Four pairs of half-ring stators in a turbo pump have to be held shut, so that gas can't leak through their splits. They are aluminium, 71.04 mm across when closed, and stand from z 78 to 100, measured up from the pump's underside. Below them the body has a 70.92 mm pilot from z 70 to 78 with a 2 mm O-ring in a 68 mm groove at z 70.8 to 73.5, and a wider shoulder at z 70. Your part closes the splits and seals on that O-ring.

Around it is the envelope's 75 mm bore. Venting air must pass up between the two. A spacer ring with a skirt 74.8 mm across hangs down to z 98.1 and must rest on the stators, not on your part. Clean vacuum, up to 120 °C. 500 a year.

A shrunk ring shuts all eight halves at once and needs no screws in the vacuum. It is turned from 6061-T6 tube, the same metal as the stators, so the grip stays the same when the pump warms.

The bore is 71 mm, 0.04 mm tight. Heating it by 80 K opens it by 71 x 23e-6 x 80 = 0.13 mm, so it drops on freely. Once cold, the ring carries at most 0.04/71 x 70,000 = 39 MPa.

The outside is 74 mm, which leaves 0.5 mm all round for the venting air. It stands on the shoulder at z 70 and ends at z 97.7, 0.4 mm below the spacer's skirt, so the clamping force goes through the stators. The lower edge opens to 72.4 mm at z 70 and narrows to the bore at z 71.2, to slide over the O-ring. The O-ring stands 68 + 2 x 2 = 72 mm across before it is squeezed, so the edge clears it by 0.2 mm all round. An edge of 71.6 mm would be only 71.7 mm wide even when hot, so it would land on the O-ring and could cut it. The slope ends about 1 mm below the middle of the O-ring's groove, so the O-ring bears on the full bore. On the 71 mm bore that O-ring is squeezed by 25%.

The model, in CadQuery:

```python
"""Drag sleeve."""

import cadquery as cq

BODY_TOP = 78
STACK_D = 75
NEST_D = 71
NEST = 1.9
DRAG_STAGES = 4
DRAG_H = 5.5
STATOR_T = 0.4
LAND_TOP = 70
DRAG_TOP = BODY_TOP + DRAG_STAGES * DRAG_H


def turned(*points):
    """Revolves a half section given as (diameter, z)."""
    half = cq.Workplane("XZ").polyline([(d / 2, z) for d, z in points]).close()
    return half.revolve(360, (0, 0), (0, 1))


top, outside = DRAG_TOP - NEST - STATOR_T, STACK_D - 1
# the lower edge opens wider than the O-ring, to slide over it
result = turned((NEST_D + 1.4, LAND_TOP), (outside, LAND_TOP), (outside, top), (NEST_D, top), (NEST_D, LAND_TOP + 1.2))
```
